A cubicle door must stay shut while the neighbouring 10 kV switch is closed. We need the bolt between them, 200 a year.

The datum is the switch lever's pivot. A 10 mm shoulder screw on the lever, 140 mm out, carries the bolt. It swings from 45 degrees above forward (closed) to 45 degrees below (off). The bolt rises through a guide plate that lies from 200 to 205 mm up, with a slot of 22.5 x 10 mm centred 117 mm forward.

A curved arm on the door sweeps through at 220 to 226 mm up. With the switch closed the bolt must stand in its way. With it off, the arm must pass over the bolt's end, and the bolt must still be in its guide.

Someone pulling hard at the door presses the arm rearward on the bolt with 2.7 kN. Indoors, dry.

The length follows from the off position. The screw is then 99 mm below the pivot, and the bolt's end has to stop between the guide's top at 205 and the arm's underside at 220. With 316 mm from eye to end it reaches about 217, so 3 mm are free above, and some 11 mm still stand out above the guide. With the switch closed the same bolt rises well past the arm.

The section is 20 x 8 mm, with the 20 mm in the direction of the push. With the switch closed the bolt leans 10 degrees forward, so the arm's top edge presses on its front and the guide's lower edge holds its back, 30 mm apart along the bolt: 2,700 x 30 / 533 mm³ = 152 MPa, still fine for S235 with its yield point of 235 MPa.

The bolt leans up to 10 degrees as the lever swings, and then takes 21.2 mm of the 22.5 mm slot. The eye is 10.2 mm, and the free end has rounded corners. It is laser-cut, drilled and zinc-plated.

CAD program (CadQuery, mm):

```python
"""Interlock bolt, lying flat: its eye is centred on the origin, not the lever's pivot, and its free end points to +X."""

import cadquery as cq

EYE_D = 10.2
ARM_T = 8
BOLT_W = 20
BOLT_L = 316

result = (
    cq.Workplane("XY")
    .box(BOLT_L + BOLT_W / 2, BOLT_W, ARM_T, centered=(False, True, False))
    .translate((-BOLT_W / 2, 0, 0))
    .edges("|Z and >X")
    .fillet(3)
    .edges("|Z and <X")
    .fillet(9)
    .cut(cq.Workplane("XY").circle(EYE_D / 2).extrude(ARM_T))
)
```
